- Lid of a four-pole, 400 V contactor. It holds the arc plates, keeps fingers out, and comes off for inspection with the cables still connected.
- Datum: housing top, centre; x across the poles, z up, in mm.
- Housing: 66.4 x 118, its middle 85 wide. Poles at x = ±8, ±24; partitions between them 1.9 thick. Screws at (36.7, 11), (-36.7, -11).
- Fixed contacts: top at z = -28. Terminal screws at y = ±45 have 10 mm heads and are tightened through the lid. Lug palms reach z = -24; barrels, 7.5 thick, leave at the ends, from y = ±56 to ±67 and up to z = -18, and wear insulating shrink sleeves.
- Arc plates: two per break, 1 thick with 5 mm tangs, undersides 1.5 and 4.5 above the contacts, held from y = ±26 outward. Gas must escape past them.
- Moving flags, 2.2 x 7.3, at x = 0, ±16, rise to z = 7. No hand may press them.
- A switch with a 230 V terminal at x = 54, bare from y = 13 to 25.5, reaches z = -5.6.
- No live part may meet a 12 mm finger.
- 6,000 a year.

Everything here hangs from one roof, so that two screws free it and it lifts straight off. It is moulded in glass-filled PA6, V0 because arcs burn beneath it.

The roof is 2 mm thick. Its terminal openings are 10.6 mm: a 10 mm screw head passes, a 12 mm finger doesn't. At the ends, shrouds hang down to 0.5 mm above the highest lug palms. They are notched from below, 9.5 mm wide, and so slide off over connected cables. The sleeves set this width: about 0.5 mm thick, they bring a barrel to 8.5 mm, which would jam in a notch of 8 mm. About 0.5 mm stays clear at each side and above, so the sleeves can cover the whole barrel, and a 12 mm finger doesn't enter.

Eight posts, 9 x 3 mm at the root, reach down to 0.3 above the contacts. Each has two slots 4.94 wide, in which the 5 mm tangs hold by press fit. Over most of a post's height more than 2 mm stays open on both sides for the gas.

Lips 3 mm deep straddle each partition, so an arc finds no straight path over its top. Collars rise 5.5 above the roof round the flags and end 0.5 above them. At +x the roof extends into a hood over the switch's bare terminal, with an outer wall 8.5 deep.

CAD program (CadQuery, mm):

```python
"""Arc cover."""

import cadquery as cq

DRAFT = 0.5
WALL = 2.5
POLE = 16
PARTITION = 2.4
POLES = [(i - 1.5) * POLE for i in range(4)]
HOUSING = (85, 61)
BLOCK = (4 * POLE + PARTITION, 118)
STROKE = 6
CORE_Z = 4.5
FIXED_YOKE = 8
FIXED_LEGS = 15
MOVING_YOKE = 10
MOVING_LEGS = 20
BOBBIN_Z = CORE_Z + FIXED_YOKE
POLE_Z = BOBBIN_Z + FIXED_LEGS
DECK = POLE_Z + STROKE + MOVING_LEGS + MOVING_YOKE
CONTACT_T = 2.5
LINK_T = 2
SCREW_Y = 45
CONTACT_TOP = DECK + WALL + CONTACT_T
BAR = 7
CHAMBER = 33
ARC_ROOF = 2
BARRIER, BARRIERS = (2.2, BAR + 0.3), [(-POLE, 0), (0, 0), (POLE, 0)]
SPLITTER_T = 1
SPLITTER_Z = (1.5, 4.5)
CHUTE_Y = 26
TANG = 5
ROOF_SCREWS = [(36.7, 11), (-36.7, -11)]
HOOD_X = 62
HOOD_L = 28
BARREL = 8.5  # the thickest, over its shrink sleeve
BARREL_Z = 4.2


def grown(size, by):
    return [side + 2 * by for side in size]


def bays(y):
    """Points at y from the middle of each pole, at the load end and the supply end."""
    return [(x, side * y) for x in POLES for side in (1, -1)]


def drafted(points, size, amount, z=0):
    """Extrudes rectangles along z, and drafts their sides from the sketch's plane."""
    return cq.Workplane("XY", origin=(0, 0, z)).pushPoints(points).rect(*size).extrude(amount, taper=DRAFT)


def plate(length, width):
    return cq.Workplane("XY").box(length, width, ARC_ROOF, centered=(True, True, False)).edges("|Z").fillet(1)


contact, width, end = CONTACT_TOP - DECK - CHAMBER, POLE - 2.2, BLOCK[1] / 2

# a hood over the bare terminal of the 230 V auxiliary switch
hood_w = HOOD_X - HOUSING[0] / 2 + 2
hood = (
    cq.Workplane("XY")
    .center(HOOD_X - hood_w / 2, HOOD_L / 2)
    .rect(hood_w, HOOD_L)
    .extrude(ARC_ROOF)
)
cover = plate(*BLOCK).union(plate(HOUSING[0], 30)).union(hood)

# pass a terminal screw but no 12 mm finger
cover = cover.cut(cq.Workplane("XY").pushPoints(bays(SCREW_Y)).circle(5.3).extrude(ARC_ROOF))
cover = cover.cut(cq.Workplane("XY").pushPoints(ROOF_SCREWS).circle(3.2 / 2).extrude(ARC_ROOF))

cover = cover.union(drafted([(HOOD_X - ARC_ROOF / 2, HOOD_L / 2)], (ARC_ROOF, HOOD_L), -8.5))

# lips straddle the partitions
lip_y = BAR / 2 + 0.5
lips = [(x + dx, y) for x, y in bays((lip_y + end) / 2) for dx in (-(width - 1.2) / 2, (width - 1.2) / 2)]
cover = cover.union(drafted(lips, (1.2, end - lip_y), -3))

# these carry the splitters; the arc vents beside them
cover = cover.union(drafted(bays(CHUTE_Y + 3 / 2), (TANG + 4, 3), contact + 0.3))

# shrouds shut the bays down to the lug's palm
cover = cover.union(drafted(bays(end - 2.4 / 2), (width, 2.4), contact + 2 * LINK_T + 0.5))
cover = cover.cut(drafted(bays(end), (BARREL + 1, 6), LINK_T + BARREL_Z + BARREL / 2 + 0.5, z=contact))

# collars: no hand can press the contacts shut
cover = cover.union(drafted(BARRIERS, grown(BARRIER, 1.8), STROKE + 1.5))
cover = cover.cut(drafted(BARRIERS, grown(BARRIER, 0.1), STROKE + 1.5))

# tang slots
for z in SPLITTER_Z:
    cover = cover.cut(
        cq.Workplane("XY", origin=(0, 0, contact + z))
        .pushPoints(bays(CHUTE_Y + 2))
        .rect(TANG - 0.06, 4)
        .extrude(SPLITTER_T)
    )

result = cover
```
